- One of two swinging blades on a small drone's rotor that turns clockwise, seen from above.
- Datum: the blade's pivot, parallel to the shaft and 6.4 mm from it; z 0 at the motor bell's top.
- It turns on a screw shoulder 2.9 mm in diameter and 4.95 long, standing on a seat at z 0.5. The screw's head is 5.2 x 1 mm and should not stand in the airflow.
- The other blade pivots 12.8 mm away. Both must fold to lie side by side.
- The next rotor's shaft is 166 mm away and carries the same size of rotor.
- Hover: 6,300 rpm at 0.34 N per blade. Full power: 9,500 rpm at 0.8 N.
- Low hover power matters most. Blades hit grass and twigs.
- 200,000 a year.

Hover power falls as the rotor grows, so the tip goes to 68.5 mm from the pivot. That makes a rotor of 150 mm and leaves about 16 mm to its neighbour.

At 9,500 rpm a blade of some 1.4 g pulls about 45 N. Nylon with 30% glass is stiff, stands knocks and moulds this twisted shape in one shot. The root is a 7 mm boss; on its 4.8 mm long bearing the pull is 3 MPa. The bore is 3.02 mm, with 0.15 mm of end play, so the blade swings freely, and the screw's head sinks into a recess.

The chord is widest, 18.3 mm, at 24 mm from the pivot. Pitch falls from about 17 degrees there to 11 near the tip, because the outer part moves faster. The section is cambered with a round nose, and the tip is swept.

The trailing edge is 0.45 mm so that the mould fills. A thinner one would fly better.

The part in CadQuery (millimetres):

```python
"""CW blade."""

import cadquery as cq

ROOT_D = 7
ROOT_H = 6.3
BLADE_SEAT = 0.5
SHOULDER_D = 2.9
BLADE_HEAD_D = 5.2
BLADE_HEAD_H = 1
BLADE_ROWS = [(2.2, 2.3, 4.6, -2.3, 3.3, 1.9), (6, 4.4, 5.1, -4.2, 2.3, 1.65), (11, 7, 5.3, -6.6, 1.1, 1.4), (17, 8.5, 5.2, -8.3, 0.4, 1.3), (24, 8.5, 4.7, -9, -0.5, 1.25), (35, 7.2, 3.7, -8.6, -0.7, 1.2),
              (47, 5.4, 2.8, -7.4, -0.3, 1.15), (58, 4, 2.1, -5.9, 0.1, 1.1), (64, 3.2, 1.8, -3.9, 0.5, 1.05), (68.5, 2.4, 1.6, 0.2, 1.2, 0.9)]
AEROFOIL = [(0, 0, 0), (0, 0, 0.7), (0.2, 1.2, 0.42), (0.97, 1, 0.64), (1, 0, 0)]
BLADE_CAMBER, TRAILING_EDGE = 0.07, 0.45  # the tail tapers late and ends in a land, so that it fills


def post(d, z0, z1):
    """A round post or core pin of diameter d from z0 to z1."""
    return cq.Workplane("XY", origin=(0, 0, z0)).circle(d / 2).extrude(z1 - z0)


def blade_line(row, side):
    """Control points from the nose to the trailing edge: of the upper face (1), the camber line (0) or the lower face (-1)."""
    x, lead, lead_z, trail, trail_z, thick = row
    camber = BLADE_CAMBER * (lead - trail) * min(x / 17, 1)
    return [cq.Vector(x, lead + t * (trail - lead), lead_z + t * (trail_z - lead_z) + camber * bow + side * (full * thick if t < 1 else TRAILING_EDGE / 2)) for t, bow, full in AEROFOIL]


def blade_section(row):
    upper, lower = blade_line(row, 1), blade_line(row, -1)
    return cq.Wire.assembleEdges([cq.Edge.makeBezier(upper), cq.Edge.makeLine(upper[-1], lower[-1]), cq.Edge.makeBezier(lower[::-1])])


def make_ccw_blade():
    waist = (BLADE_ROWS[0][2] + BLADE_ROWS[0][4]) / 2
    floor = ROOT_H - BLADE_HEAD_H
    return (
        cq.Workplane("XZ")
        .polyline([(0, BLADE_SEAT), (ROOT_D / 2 - 0.1, BLADE_SEAT), (ROOT_D / 2, waist), (ROOT_D / 2 - 0.05, ROOT_H - 0.2), (ROOT_D / 2 - 0.25, ROOT_H), (0, ROOT_H)])
        .close()
        .revolve(360, (0, 0, 0), (0, 1, 0))
        .union(cq.Workplane(obj=cq.Solid.makeLoft([blade_section(row) for row in BLADE_ROWS])))
        .cut(post(SHOULDER_D + 0.12, -1, ROOT_H))
        .cut(post(BLADE_HEAD_D + 0.2, floor, ROOT_H + 1))
    )


result = make_ccw_blade().mirror("XZ")
```
